Glass splinters and dust fall through a chute in our flash chamber. I need the trough that catches them and is drawn out to the front for emptying. Someone else designs the two plates that close its ends.

Zero is the top of two runners, on the chamber's centre line. The runners' ledges start 270 mm to each side and are flat out to 319. The chute, 560 wide and 1,000 long, is 301 mm up. The front wall's opening is 692 wide and reaches from 1 mm below zero to 208 above; from 312 mm out on the right, a switch takes everything above 174. The walls are 750 mm from the middle, front and rear, and air must pass behind the trough to an outlet in the rear wall.

It holds up to 10 kg of sharp, warm glass. Two a year.

The trough must be wider than the chute and still pass the wall's opening. At 600 mm it catches 18.5 mm more than the chute on each side, lies about 27 mm onto each ledge inside its bends, and clears the switch. At 170 mm high it passes 4 mm below the switch as well. A length of 1,200 mm overlaps the chute by 100 mm at each end and leaves nearly 150 mm behind for the air.

Plain ledges don't guide the trough sideways. The opening leaves it 46 mm on each side, and pushed in 30 mm off centre it drops off one ledge. So the runners' designer is asked for guides: an angle of 15 x 15 x 2 mm riveted along each ledge, foot outward, with the inner face of its upright 303 mm from the middle. The foot ends at 318 mm, still on the flat. That leaves the trough 3 mm of play on each side, and at least 24 mm of its flat floor on either ledge.

Plain ledges don't stop it at the rear either. Pushed back to the wall, it blocks the air's way to the outlet and leaves nearly 50 mm of the chute open in front. So the same designer is asked for a stop on each ledge: 30 mm of the same angle riveted across it between trough and wall, foot to the rear, with the front face of its upright 602 mm behind the middle. The runners still lack both guides and stops, and must get them before the trough is made.

One sheet of 1.5 mm stainless 304 is laser-cut and folded twice into a U. The long sides then have no seams, and the ends stay open for plates to be welded on. Stainless stands the scraping of glass without paint that would flake off. Under 10 kg of glass and its own weight the floor bends between the ledges at about 25 MPa.

The model, in FreeCAD, is of the trough alone:

```python
"""Particle bin."""

import FreeCAD as App
import Part
from FreeCAD import Vector

BEND_R = {1.5: 1.5, 2: 2.5, 3: 4, 4: 5, 6: 8}  # inside radius for each sheet thickness
BIN_T, BIN_L, BIN_W, BIN_H = 1.5, 600, 1200, 170


def bent_block(length, bottom, radius):
    """A block as wide as the bin, with its two long bottom edges rounded."""
    block = Part.makeBox(length, BIN_W, BIN_H, Vector(-length / 2, -BIN_W / 2, bottom))
    bends = [
        e for e in block.Edges
        if abs(e.CenterOfMass.z - bottom) < 1e-6 and abs(e.CenterOfMass.y) < 1e-6
    ]
    return block.makeFillet(radius, bends)


t = BIN_T
trough = bent_block(BIN_L, 0, BEND_R[t] + t).cut(bent_block(BIN_L - 2 * t, t, BEND_R[t]))

result = trough
Part.show(result)
```
